- Passes the force of a track's recoil spring into the grease cylinder in front of it.
- Spring: 155 mm outside, 93 mm inside, flat ground end. Force 45 kN at rest, 66.5 kN at full stroke.
- Cylinder: a spigot of 60.09 mm, 45 mm long, behind a shoulder 80 mm across. The seat must stay on it when the pack is handled.
- Everything lies on one axis. The frame's floor is 84.8 mm below it, and the pack is slid in through a 164 mm opening.
- Moves 35 mm with each shock; dirt gets in.
- 400 a year.

The spring presses on a wide ring, the cylinder on a narrow one, and the seat bridges them as a disc. Its 159 mm covers the whole spring end and still passes the opening with 2.5 mm all round.

A hub of 91 mm, 15 mm long, centres the spring with 1 mm of play at the radius. It also thickens the middle to 27 mm. Only the outer disc, 12 mm thick, has to bend: 66.5 kN at the wire's middle, 16.5 mm out from the hub, gives about 160 MPa at the hub's edge. S355 carries that.

The 60 mm bore is pressed on the spigot with 0.09 mm, so the seat stays square and cannot drop off on the bench. The shoulder bears with about 35 MPa. All faces are round, so it is turned from a slice of bar.

CAD program (CadQuery, mm):

```python
"""Front seat."""

import cadquery as cq

SPIGOT_D = 60
SEAT_D = 159
SEAT_T = 12
SEAT_HUB_D = 91
SEAT_HUB_L = 15

# The hub that centres the spring, and the disc that it bears on, at z = 0.
disc = cq.Workplane("XY").circle(SEAT_D / 2).extrude(-SEAT_T).edges("%CIRCLE").chamfer(1)
hub = cq.Workplane("XY").circle(SEAT_HUB_D / 2).extrude(SEAT_HUB_L).faces(">Z").edges().chamfer(2)

seat = (
    disc.union(hub)
    .faces(">Z")
    .workplane(origin=(0, 0, 0))
    .hole(SPIGOT_D)
    .edges("%CIRCLE")
    .edges(cq.selectors.RadiusNthSelector(0))
    .chamfer(1)
)

result = seat
```
